Below the deck of a syringe pump, each of two spring-loaded clamp posts needs an end piece that carries its spring and stops its lift. The post ends in a 7.5 mm long M4 stud of stainless steel. It slides in a 6 mm guide bore, which opens downward into a 9.5 mm well; with the clamp down, the post's end face hangs 28 mm below the guide, and the lift must end after those 28 mm. The spring, 8.9 mm outside and 7.5 mm inside, pushes down from the guide's shoulder with up to 11 N. Its solid length is about 14 mm, and it should stay well clear of that. PTFE grease and an occasional drip reach the place. The yearly need is 2,000.

The lift ends when this part's top face meets the shoulder round the 6 mm guide. A 7 mm body is wide enough to stop there and still fits inside the 7.5 mm spring, which it keeps straight.

At full lift the spring has only the body's length left between shoulder and head. The body is 19 mm long, so the spring keeps 5 mm above its solid length.

The head is 9 mm across and 3 mm thick. It covers the 8.9 mm spring's end and is still smaller than the 9.5 mm well.

The M4 thread is 8.6 mm deep, so the 7.5 mm stud enters fully and the top face seats against the post.

Brass C360 doesn't gall on the stainless stud and needs no coating against drips. The part is turned in one chucking from bar, then tumbled.

CAD program (CadQuery, mm):

```python
"""Spring retainer. Seats the spring; its top face ends the clamp's lift."""

import cadquery as cq

PITCH = {2.5: 0.45, 3: 0.5, 4: 0.7, 5: 0.8}
CORE = {2.5: 2.05, 3: 2.5, 4: 3.3, 5: 4.2}
RUNOUT = 3  # pitches of drilled hole under a blind thread
RETAINER_D, RETAINER_L, RETAINER_HEAD_D, RETAINER_HEAD_T, RETAINER_TAP = 7, 19, 9, 3, 8.6


def tapped(d, depth):
    """Sizes of a blind tapped hole: the thread, and the tap drill below it."""
    return dict(diameter=CORE[d], cboreDiameter=d, cboreDepth=depth, depth=depth + RUNOUT * PITCH[d])


retainer = (
    cq.Workplane("XY")
    .circle(RETAINER_D / 2)
    .extrude(-RETAINER_L)
    .faces("<Z")
    .workplane()
    .circle(RETAINER_HEAD_D / 2)
    .extrude(RETAINER_HEAD_T)
    .faces(">Z")
    .workplane()
    .cboreHole(**tapped(4, RETAINER_TAP))
)

result = retainer
```
